This plate closes the top of a robot's lower goods bay and ties four columns together. One per robot, 1,000 a year.

Datum: the plate's underside, on the robot's midplane; x right, y forward. The columns' inner faces are at x ±160. M5 screws come through them from outside at y −135 and −5, 14 mm below the datum. The bay's plastic liner has its roof 16 mm below. The upper bay's door gear hangs to 8 mm above.

At the front, two vertical door shafts of 6 mm turn in bushes of 8 mm outside diameter at (±165, 165); side plates stand at x ±180. The shut doors rest on four rubber-sleeved M4 posts, 10 mm long, at (±22, 193.3) and (±122, 193.3), and a guest may push there with 100 N. A lamp with a 20 mm thread sits at (0, 60). A camera cable and a harness cross the top near the midplane.

Screws enter from the sides and shafts from below, so the plate is a shallow channel: a flat top with a 27 mm flange down each side. It is laser-cut from 3 mm mild steel, bent twice, reamed and zinc-plated.

Over the flanges it measures 319.8 mm, which leaves 0.1 mm at each column, so the screws can draw it tight without spreading the frame. The flanges take clinch nuts in 6.4 mm holes, because nobody can hold a loose nut behind the liner.

Ahead of the flanges the top runs on as a flat nose, widened to x ±174 to leave 5 mm of steel outside the 8 mm bush holes while clearing the side plates by 6 mm. Its front edge lies just ahead of the four 7.1 mm holes for the door posts.

Nothing bears on the middle, so a 240 × 115 mm opening there saves about 0.65 kg. Three pairs of slots near the midplane leave bridges for tying the cables.

The model, in build123d:

```python
"""Lower head plate. Its underside, the brief's datum, lies at z = 252; x and y are the brief's."""

import math
from build123d import *

FAR = 400  # a cut that runs right out of the robot
SCOOP_SCREWS = ((22, 152), (-22, 152))
PLATE = 3
NUT_HOLE = {3: 4.2, 4: 5.4, 5: 6.4, 6: 8.7}
STANDOFF_D = {3: 4.2, 4: 7.1, 6: 8.7}  # self-clinching standoffs, by thread
UPRIGHT = 20
UPRIGHT_X = 170
UPRIGHT_Y = (-115, 15)
FRAME_IN = UPRIGHT_X - UPRIGHT / 2
FRAME_REAR = UPRIGHT_Y[0] - UPRIGHT / 2
LOWER, UPPER = (20, 276), (0, 576)  # y, z
HEAD_Z = 252
HEAD_SCREW_Z = (238,)
PLATE_PLAY = 0.1  # between a bay's plates and each upright
TRAY_TAB_X, TRAY_TAB_W = 100, 16  # tabs of the upper head plate, on which the electronics tray hangs
LEAF_OUT = (90, 207)
GUIDE = (165, 165)
RIB_Y = LEAF_OUT[1] - 9
SLEEVE_D = 10
SLEEVE_SQUEEZE = 0.3
LEAF_STOPS = [(x, RIB_Y - SLEEVE_D / 2 + SLEEVE_SQUEEZE) for x in (22, 122)]  # the shut leaf's top rib presses on them, one each side of its pin
BUSH_D = 8
SPEAKERS, SPEAKER_PITCH = ((82, 140), (-82, 140)), 80
LAMP_Y, LAMP_D = 60, 20
HEAD_TIES = {LOWER: {"camera front": (-24, 38, 90), "camera rear": (-10, -102, 90), "waist": (10, -102, 90)}, UPPER: {"speakers": (45, 70, 90)}}


def rounded_polygon(corners, plane=Plane.XY):
    """A face through corners (u, v) or (u, v, radius)."""
    face = Face(Wire.make_polygon([corner[:2] for corner in corners]))
    for corner in corners:
        if len(corner) > 2 and corner[2] > 0:
            face = face.fillet_2d(corner[2], [face.vertices().sort_by_distance((*corner[:2], 0))[0]])
    return plane * (face if face.normal_at().Z > 0 else -face)


def symmetric(corners):
    """The right half of an outline, completed by its mirror image."""
    return [*corners, *((-corner[0], *corner[1:]) for corner in reversed(corners))]


def strip(path, width, plane=Plane.XY, radius=None):
    """A band along a polyline with round bends: the section of a bent sheet (inner radius one thickness), or a cranked link."""
    points, radius = [Vector(*point) for point in path], radius or width
    ways = [(b - a).normalized() for a, b in zip(points, points[1:])]
    sides = {1: [], -1: []}
    for point, before, after in zip(points, ways[:1] + ways, ways + ways[-1:]):
        mitre, turn = (before + after).rotate(Axis.Z, 90) / (1 + before.dot(after)), before.cross(after).Z
        for side, corners in sides.items():
            corner = point + mitre * side * width / 2
            corners.append((corner.X, corner.Y, 0 if abs(turn) < 1e-6 else radius + width * (turn * side < 0)))
    return rounded_polygon(sides[-1] + sides[1][::-1], plane)


def holes(points, d, plane=Plane.XY):
    """A sketch of equal round holes."""
    with BuildSketch(plane) as sketch:
        with Locations(*points):
            Circle(d / 2)
    return sketch.sketch


def pierce(sketch):
    """Cuts a sketch right through the piece that is being built."""
    extrude(sketch, 3 * FAR, both=True, mode=Mode.SUBTRACT)


def grid(centre, pitch):
    """The corners of a rectangular hole pattern; two holes if one pitch is 0."""
    return list(dict.fromkeys((centre[0] + i * pitch[0] / 2, centre[1] + j * pitch[1] / 2) for i in (1, -1) for j in (1, -1)))


def both_sides(points, forward=0):
    return [(side * x, y + forward) for side in (1, -1) for x, y in points]


def tie_slots(ties, plane=Plane.XY):
    """Pairs of slots that leave a bridge for a cable tie; a tie is (u, v, angle of the cable)."""
    with BuildSketch(plane) as sketch:
        with Locations(*[Pos(u, v) * Rot(0, 0, angle) for u, v, angle in ties.values()]):
            with GridLocations(0, 9, 1, 2):
                SlotOverall(8, 4)
    return sketch.sketch


def channel(width, floor, top, t=PLATE):
    """The section of a U of that outer width, from the outside of its floor to the edge of its legs."""
    x, z = (width - t) / 2, floor + math.copysign(t / 2, top - floor)
    return strip([(x, top), (x, z), (-x, z), (-x, top)], t, Plane.XZ)


SPEAKER_SCREWS = [hole for at in SPEAKERS for hole in grid(at, (SPEAKER_PITCH, 0))]
bay = LOWER

rear, flange_end = FRAME_REAR + 1 - bay[0], 95
with BuildPart() as plate:
    extrude(Pos(0, rear) * channel(2 * (FRAME_IN - PLATE_PLAY), HEAD_Z + PLATE, HEAD_Z - 24), flange_end - rear, dir=(0, 1, 0))
    nose = symmetric([(150, flange_end), (150, 146, 4), (174, 154, 6), (174, 170, 6), (148, 183, 10), (128, RIB_Y + 3, 6)])
    extrude(rounded_polygon(nose, Plane.XY.offset(HEAD_Z)), PLATE)
    pierce(rounded_polygon(symmetric([(120, -90, 15), (120, 25, 15)])))
    pierce(holes([(y - bay[0], z) for y in UPRIGHT_Y for z in HEAD_SCREW_Z], NUT_HOLE[5], Plane.YZ))
    pierce(holes(both_sides([GUIDE]), BUSH_D))
    pierce(holes(both_sides(LEAF_STOPS), STANDOFF_D[4]))
    pierce(holes([(0, LAMP_Y)], LAMP_D + 0.3))
    pierce(tie_slots(HEAD_TIES[bay]))
    if bay == UPPER:
        pierce(holes(SPEAKER_SCREWS, 3))
        pierce(holes(SCOOP_SCREWS, 4))
        with BuildSketch(Plane.XY.offset(HEAD_Z)):
            with Locations(*both_sides([(TRAY_TAB_X, rear)])):
                RectangleRounded(TRAY_TAB_W, 18, 3)
        extrude(amount=PLATE)

result = plate.part
```
